Design the pressure tube of a robot's counterbalance cylinder. A piston for a 70 mm bore slides in it at up to 0.35 m/s, three shifts a day, on a polyurethane ring and two guide bands.

The tube stands between two end blocks. Each has an 80 mm bore, 14 mm deep, and the floors of these bores lie 323 mm apart. Four 10 mm tie rods, at ±35 mm in both directions from the axis, clamp the blocks onto the tube with 80 kN in all.

Oil fills the rod's end only. It works at 98 bar, and a relief valve opens at 160 bar. That end must be sealed in its block by an O-ring 76 × 2.5. The other end is dry. Yearly need: 400.

Cylinder tube in S355 comes close to size, so only the ends are turned and the bore is honed for the piston's seal.

The outside is 82 mm, which leaves 3.5 mm to the tie rods. The wall is then 6 mm, and 160 bar gives 16 × 70 / (2 × 6) = 93 MPa.

Both ends are turned to 79.92 mm to enter the blocks. The tube is 323 mm long, so its end faces rest on the floors of the bores. The 82 mm part stops 2 mm short of each block and can't take the clamping force.

The O-ring groove is 76 mm in diameter and 3.4 mm wide, at the oil end. It leaves 2 mm of height for the 2.5 mm cord. This is the weakest section: 3 mm of wall, with 187 MPa round it at 160 bar and 116 MPa of compression from the tie rods. Together they count as 265 MPa, against a yield of 355. The ends are chamfered 1 mm.

The model, in build123d:

```python
"""Balancer barrel along Z, oil end up. z = 0 is the axis of the cylinder's pivot, 66 mm below the tube's dry end."""

import math
from dataclasses import dataclass, field
from build123d import *

PLAY = 0.08
PITCH = {3: 0.5, 4: 0.7, 5: 0.8, 6: 1, 8: 1.25, 10: 1.5, 12: 1.75, 16: 2, 20: 2.5, 24: 3}
TAP_DRILL = {3: 2.5, 4: 3.3, 5: 4.2, 6: 5, 8: 6.8, 10: 8.5, 12: 10.2, 16: 14, 20: 17.5, 24: 21}
FINE_PITCH = {10: 1, 12: 1.5, 16: 1.5, 22: 1.5}  # oil ports to ISO 9974-1
DRILL_POINT = 140
KEY_WIDTH = 6
KEY_HEIGHT = 4
KEY_SUNK = 2.5
BALANCER_BORE = 70
FOOT_END = 80
HEAD_START = 375
BARREL_SPIGOT = 14
SIDES = {"+X": (1, 0, 0), "-X": (-1, 0, 0), "+Y": (0, 1, 0), "-Y": (0, -1, 0), "+Z": (0, 0, 1), "-Z": (0, 0, -1)}
CENTRE = ((0, 0),)


def oblong(u0, u1, v0, v1, radius=0):
    return [(u0, v0, radius), (u1, v0, radius), (u1, v1, radius), (u0, v1, radius)]


def point(side, level, at):
    """The point at that level on the side's axis; at gives its other two coordinates in the order x, y, z."""
    place = list(at[:2])
    place.insert("XYZ".index(side[1]), level)
    return Vector(*place)


def facing(side, level=0, at=(0, 0)):
    return Plane(point(side, level, at), (0, 1, 0) if side[1] == "X" else (1, 0, 0), SIDES[side])


def outline(corners, plane=Plane.XY):
    """A sketch through corners (u, v) or (u, v, radius)."""
    clockwise = sum(a[0] * b[1] - a[1] * b[0] for a, b in zip(corners, [*corners[1:], corners[0]])) < 0
    with BuildSketch(plane) as sketch:
        Polygon(*[c[:2] for c in (corners[::-1] if clockwise else corners)], align=None)
        for u, v, radius in (c for c in corners if len(c) > 2 and c[2]):
            fillet(sketch.vertices().sort_by_distance((u, v, 0))[0], radius)
    return sketch.sketch


def outline_on(side, level, corners):
    plane = facing(side, level)
    return outline([(*tuple(plane.to_local_coords(point(side, level, c)))[:2], *c[2:]) for c in corners], plane)


def prism(corners, start, end, axis="Z", mode=Mode.ADD):
    return extrude(outline_on("+" + axis, min(start, end), corners), abs(end - start), dir=SIDES["+" + axis], mode=mode)


def turned(profile, plane=Plane.XY, mode=Mode.ADD):
    """Revolves corners (radius, height) about the plane's normal."""
    return revolve(outline(profile, Plane(plane.origin, plane.x_dir, -plane.y_dir)), Axis(plane.origin, plane.z_dir), mode=mode)


def ring(bore, d, start, end, plane=Plane.XY, mode=Mode.ADD):
    return turned(oblong(bore / 2, d / 2, start, end), plane, mode)


@dataclass
class Holes:
    """Drilled holes; kind "tap" (d is the thread, depth its length) or "ream". A through hole's depth is the wall's thickness."""
    name: str
    side: str
    level: float
    d: float
    depth: float
    at: tuple = CENTRE
    kind: str = "drill"
    through: bool = False
    frame: Location = field(default_factory=Location)
    angle: float = DRILL_POINT
    fine: bool = False

    def pitch(self):
        return (FINE_PITCH if self.fine else PITCH)[self.d]

    def drill(self):
        """Diameter and full depth of the drilled hole, and how deep the tap or reamer goes."""
        if self.kind == "tap":
            reach = self.depth + 2.5 * self.pitch() * self.through
            return self.d - self.pitch() if self.fine else TAP_DRILL[self.d], reach + 2 * self.pitch(), reach
        reach = self.depth + self.through
        return (round(self.d - 0.2, 1), reach + 0.5, reach) if self.kind == "ream" else (self.d, reach, reach)

    def cutters(self):
        d, deep, reach = self.drill()
        step = [(d / 2, reach), (d / 2, deep)] if deep > reach else []
        tip = deep + d / 2 / math.tan(math.radians(self.angle / 2))
        cutter = turned([(r, -z) for r, z in [(0, -0.5), (self.d / 2, -0.5), (self.d / 2, reach), *step, (0, tip)]], mode=Mode.PRIVATE)
        return [place * cutter for place in places(self)]


def places(feature, lift=0):
    """The mouth of each hole or seat, z pointing out of the piece."""
    return [feature.frame * facing(feature.side, feature.level, at).location * Pos(0, 0, lift) for at in feature.at]


def machine(features):
    """Cuts the faces and seats, then the holes."""
    for drilled in (False, True):
        if cutters := [cutter for feature in features if isinstance(feature, Holes) == drilled for cutter in feature.cutters()]:
            add(cutters, mode=Mode.SUBTRACT, clean=not drilled)


@dataclass
class Turning:
    """A turned shape about Z. outside and inside: (diameter, from, to) steps from the bottom up; grooves and threads likewise; ends are chamfered."""
    outside: list
    inside: list = ()
    grooves: list = ()
    threads: list = ()
    chamfer: float = 0.5
    lead: float = 0  # on the lower edge of the top step

    def contour(self, way):
        """Corners (radius, z) of the outside (way 1) or the bore (way -1), from the bottom up."""
        corners, c = [(d / 2, z) for d, *ends in (self.outside if way > 0 else self.inside) for z in ends], self.chamfer
        if not corners:
            return [(0, self.outside[0][1]), (0, self.outside[-1][2])]
        if self.lead and way > 0:
            r, z = corners[-2]
            corners[-2:-1] = [(r - self.lead, z), (r, z + self.lead)]
        (r0, z0), (r1, z1) = corners[0], corners[-1]
        return [(r0 - way * c, z0), (r0, z0 + c), *corners[1:-1], (r1, z1 - c), (r1 - way * c, z1)]

    def build(self):
        turned([*self.contour(1), *self.contour(-1)[::-1]])
        for d, start, end in self.grooves:
            ring(d, d + 40, start, end, mode=Mode.SUBTRACT)


def key_top(bore, width=KEY_WIDTH):
    """How far a hub's keyway reaches from the axis: DIN 6885."""
    return bore / 2 + (KEY_HEIGHT - KEY_SUNK + 0.2 if width == KEY_WIDTH else 3.3)


def hub_keyway(bore, start, end, width=KEY_WIDTH):
    prism(oblong(0, key_top(bore, width), -width / 2, width / 2), start, end, mode=Mode.SUBTRACT)


BARREL_SEAT = 80
BARREL_START, BARREL_END = FOOT_END - BARREL_SPIGOT, HEAD_START + BARREL_SPIGOT
BALANCER_BARREL = Turning([(BARREL_SEAT - PLAY, BARREL_START, FOOT_END + 2), (82, FOOT_END + 2, HEAD_START - 2), (BARREL_SEAT - PLAY, HEAD_START - 2, BARREL_END)],
                          [(BALANCER_BORE, BARREL_START, BARREL_END)], [(76, HEAD_START + 5, HEAD_START + 8.4)], chamfer=1)
turning = BALANCER_BARREL
cuts = ()
keyed = None

with BuildPart() as piece:
    turning.build()
    machine(cuts)
    if keyed:
        hub_keyway(keyed[0], turning.outside[0][1], turning.outside[-1][2], keyed[1])

result = piece.part
```
